Conveyor legs of 40 × 40 × 4 mm steel box section, with 8 mm outer corner radii, are open at the bottom. Each needs an end piece that takes an M12 levelling foot on the leg's axis. The foot's stem rises into the leg, is set by up to 14 mm either way, and is locked by a nut from below. Allow 1 kN on one leg, in case the floor leaves another hanging. People walk past at ankle height. The yearly need is 480.

Closing the tube and holding a thread can be one plate, welded on. It is laser-cut from S235, like the leg, so that the two weld easily.

The thickness comes from the thread. At a pitch of 1.75 mm, 10 mm gives M12 between five and six turns, which is ample for 1 kN, and the lock nut takes out the play. A plate as thin as the leg's wall would give only two.

At 46 mm square it stands 3 mm out all round the leg, a ledge for the fillet weld. The corners have the leg's own 8 mm radius, so the ledge runs on round them and leaves no sharp point near an ankle.

The M12 thread goes right through the middle, so the stem can rise into the leg. It is tapped in a jig. The plate is tumbled, then welded and powder coated with the leg. A screwed-in plug keeps the powder out of the thread, where it would jam the foot.

The part in CadQuery (millimetres):

```python
"""Leg sole."""

import cadquery as cq

LEG_WALL = 4
LEG_PLATE = (46, 110, 6)
SOLE_T = 10
LEG_FOOT = dict(stem=12)

# threads are plain, at their major diameter
result = (
    cq.Workplane("XY")
    .box(LEG_PLATE[0], LEG_PLATE[0], SOLE_T, centered=(True, True, False))
    .edges("|Z")
    .fillet(2 * LEG_WALL)
    .faces(">Z")
    .workplane(origin=(0, 0, SOLE_T))
    .hole(LEG_FOOT["stem"])
)
```
